A tension spring stands our robot's tiller up when the driver lets go. I need the anchor for its upper hook on the tiller stem.

The stem is a steel tube with a front face 50 mm wide, of which the middle 41 mm is flat between rounded corners. The spring runs parallel to that face, with its axis 24 mm off it and on the stem's centreline. It's 32 mm outside, of 4 mm wire, and its hook is 24 mm across inside, with a 12 mm gap to go on by. The pull is about 130 N with the tiller up and 400 N with it fully down, always nearly along the stem. The hook rocks on the anchor at every swing and mustn't wander sideways or jump off when the spring is slack during fitting. The tiller is used in the rain, many times a day. 120 a year.

A staple bent from round bar does this with one piece: the hook turns on a smooth round surface, and the closed loop stops it from sliding off sideways. A slack spring hangs by its hook, which comes off only if it is lifted 12 mm and drawn off through its gap.

The cross leg sits 24 mm off the stem, on the spring's axis, so the 32 mm coils run 8 mm clear of the tube. The legs are 32 mm apart between centres and 40 mm overall, so they just fit on the 41 mm flat. The welds above and below them, which take the bending, lie on the flat; a 3 mm weld on their outer sides runs onto the corners, which fall away by less than 1 mm there. Bends of 12 mm radius leave 8 mm of straight in the middle. They don't centre the hook, since the pull is square to the staple's plane, so it can wander until the legs stop it, 10 mm to either side. The spring then leans by just over 2°, and its coils still clear the tube by 6 mm. But the hook mustn't wander, so the staple as drawn misses that need. It must get two weld beads across the top of the cross leg, 3 mm high and with 6 mm between them, which keep the hook's 4 mm wire in the middle.

At full pull the legs bend with 400 N x 24 mm = 9.6 Nm. With the hook in the middle they share it equally, and in 8 mm bar that is about 95 N/mm². With the hook 10 mm aside, as it can go without the beads, the nearer leg takes up to 26/32 of it: 7.8 Nm, or about 155 N/mm². Between 130 N and 400 N that changes by about 105 N/mm² at each swing, which a fillet weld stands some 400,000 times, or 100 times a day for over ten years. So both are low enough for S355 under daily use. The 8 mm bar also passes easily through the hook's 12 mm gap.

Two bends need no special tool. The staple is welded to the stem and powder coated with it. The hook soon rubs the coat off where it bears, so grease that spot at fitting and at every service.

The model, in FreeCAD:

```python
"""Spring eye."""

import math

import FreeCAD as App
import Part
from FreeCAD import Vector

STEM = (80, 50, 3)
RETURN_AT = (-64, 116)
RETURN_EYE_D, RETURN_EYE_W, RETURN_EYE_R = 8, 32, 12  # the staple on the stem that the spring hooks into


def staple(d, w, h, r):
    x = w / 2
    k = r * (1 - math.sqrt(0.5))
    path = Part.Wire([
        Part.LineSegment(Vector(-x, 0, 0), Vector(-x, 0, h - r)).toShape(),
        Part.Arc(Vector(-x, 0, h - r), Vector(-x + k, 0, h - k), Vector(-x + r, 0, h)).toShape(),
        Part.LineSegment(Vector(-x + r, 0, h), Vector(x - r, 0, h)).toShape(),
        Part.Arc(Vector(x - r, 0, h), Vector(x - k, 0, h - k), Vector(x, 0, h - r)).toShape(),
        Part.LineSegment(Vector(x, 0, h - r), Vector(x, 0, 0)).toShape(),
    ])
    profile = Part.Wire(Part.Circle(Vector(-x, 0, 0), Vector(0, 0, 1), d / 2).toShape())
    return path.makePipeShell([profile], True, False)


RETURN_EYE_H = -RETURN_AT[0] - STEM[0] / 2


def make_spring_eye():
    return staple(RETURN_EYE_D, RETURN_EYE_W, RETURN_EYE_H, RETURN_EYE_R)


result = make_spring_eye()
Part.show(result)
```
